This door closes the right side of a control cabinet on an indoor vehicle.

Datum: the upright hinge axis at the rear; heights from the deck.

- Two weld-on lift-off hinges, 10 mm barrels, at heights 145 and 365 mm.
- The cabinet's rear face is 5 mm forward of the axis; the neighbouring hood begins at 456 mm.
- The cabinet's top is 440 mm high back to front until 267 mm from the axis, then slopes down to 365 mm at the front.
- The door lies against the cabinet's side, which is 2 mm inside the hood's outer face, and should end flush with the hood.
- Lock: 22 mm barrel at 384 mm, height 150 mm, with M4 screws 30 and 105 mm above it. Its tongue grips a front flange 30 mm deep.
- It must clear the deck and open by 170°.
- A 220 V charger stands behind it, so the door is earthed: the wire ends on an M6 x 12 weld stud on its inner face, 90 mm forward of the axis at height 285 mm.
- Loads are those of the hand. Make 300 a year.

Flush with a hood 2 mm proud of the cabinet means a door of 2 mm sheet. It is DC01, laser-cut and folded once, then powder coated; at 300 a year no press tool pays.

The outline follows the cabinet: 449 mm long, 440 mm high above the deck at the rear, with the front corner cut to the slope. A 2 mm gap remains to the hood.

A flat sheet of that size is floppy along its free lower edge, so the foot is folded inward by 16 mm. The fold stops 33 mm short of the front edge, to pass the cabinet's front flange, and 22 mm short of the rear. Its underside is 10 mm above the deck.

The lock needs a 22.3 mm hole and two of 4.5 mm, all cut in the same laser run. The hinge edge stays plain for the welded barrels. The earth stud needs no hole: it is welded on before coating and masked from the powder, since painted hinges are no sure earth.

The part in CadQuery (millimetres):

```python
"""Right door, as it stands on the vehicle.

x runs to the rear, y outward from the vehicle's middle, z up from the floor.
The hinge axis is at x = 120, y = 353.2; the deck's top is at z = 275."""

import cadquery as cq

CLEAR = {3: 3.4, 4: 4.5, 5: 5.5, 6: 6.6, 8: 9, 10: 11, 12: 13.5}  # clearance holes, ISO 273
HALF = 355  # from the vehicle's middle to the hood's outer face
REAR_X = 113
JOINT_X = -335
SHEET_T, CABINET_Z, CABINET_LOW, KINK_X, DOOR_Z = 2, 715, 640, -147, 285
BACK_X = REAR_X + SHEET_T
LOCK_AT = (-264, 425)
LOCK_SCREWS = (30, 105)
BUTTON_HOLE = 22.3
BEND_R = 2  # inner radius
CABINET_Y = HALF - SHEET_T

door = (
    cq.Workplane("XZ", origin=(0, CABINET_Y, 0))
    .polyline([
        (JOINT_X + 1, DOOR_Z + 6),
        (BACK_X, DOOR_Z + 6),
        (BACK_X, CABINET_Z),
        (KINK_X, CABINET_Z),
        (JOINT_X + 1, CABINET_LOW),
    ])
    .close()
    .extrude(-SHEET_T)
    .edges("|Y").edges(">Z").fillet(4)
    .edges("|Y").edges("<X").edges(">Z").fillet(2)
    .pushPoints([LOCK_AT])
    .hole(BUTTON_HOLE)
    .pushPoints([(LOCK_AT[0], LOCK_AT[1] + z) for z in LOCK_SCREWS])
    .hole(CLEAR[4])
)

# folded lower edge
outer_r = BEND_R + SHEET_T
flange = (
    cq.Workplane("YZ", origin=(JOINT_X + 34, 0, 0))
    .moveTo(HALF, DOOR_Z + 10)
    .lineTo(HALF, DOOR_Z + outer_r)
    .tangentArcPoint((HALF - outer_r, DOOR_Z), relative=False)
    .lineTo(HALF - 16, DOOR_Z)
    .lineTo(HALF - 16, DOOR_Z + SHEET_T)
    .lineTo(HALF - outer_r, DOOR_Z + SHEET_T)
    .tangentArcPoint((CABINET_Y, DOOR_Z + outer_r), relative=False)
    .lineTo(CABINET_Y, DOOR_Z + 10)
    .close()
    .extrude((BACK_X - 22) - (JOINT_X + 34))
)

result = door.union(flange)
```
